- Board under the felt on one slope of a hutch's gable roof; two meet at the ridge.
- Datum: the ridge, measured down the slope, and the middle of the roof's depth.
- The wall's outer face is 289 mm down the slope. Rain must drip clear of it.
- Edge boards at front and rear have grooves 11.5 mm high and 10 mm deep, with floors 584 mm apart. They take this board together with its 1.5 mm felt. Their brads enter it by 8 mm from below.
- The felt folds round the eave and is stapled beneath with 8 mm staples.
- Two rafters lie 265 mm either side of the middle. Each has a pilot hole for a 3.5 mm screw 168 mm down the slope.
- No point may come through. Damp air below, sun above.
- 12,000 a year.

Exterior plywood stays flat over this width, where a solid board would swell and cup. At 9 mm it is thicker than the 8 mm that the brads reach, and with its felt it slides into the grooves with 1 mm of play.

The panel is 323 mm down the slope, 34 mm past the wall, so the eave drips clear. It is 583 mm wide, which puts each side edge 9.5 mm into its groove and out of the rain.

The long edges have a 2 mm radius, so the felt folds round the eave without a sharp crease. Two 4 mm holes over the rafters let the screws pass freely and pull the roof down.

It is sawn from the sheet, eased and drilled. The felt and the edge boards keep the rain off it, so it gets no finish.

The model, in CadQuery:

```python
"""Roof deck."""

import cadquery as cq

DEPTH = 550
T = 20
OVERHANG = 32
BARGE_L = 326
BARGE_T = 25
BARGE_GROOVE = 10
DECK_T = 9
ROOF_D = DEPTH + 2 * OVERHANG
DECK_L, DECK_D, DECK_R = BARGE_L - 3, ROOF_D - 2 * (BARGE_T - BARGE_GROOVE) - 1, 2
DECK_SCREW_X = 168
SCREW_D = 3.5
CLEARANCE = 0.5

DECK_HOLES = [(DECK_SCREW_X, side * (DEPTH - T) / 2) for side in (-1, 1)]

holes = (
    cq.Workplane("XZ")
    .pushPoints(DECK_HOLES)
    .circle((SCREW_D + CLEARANCE) / 2)
    .extrude(-DECK_T)
)

result = (
    cq.Workplane("XY")
    .box(DECK_L, DECK_T, DECK_D, centered=(False, False, True))
    .edges("|Z")
    .fillet(DECK_R)
    .cut(holes)
)
```
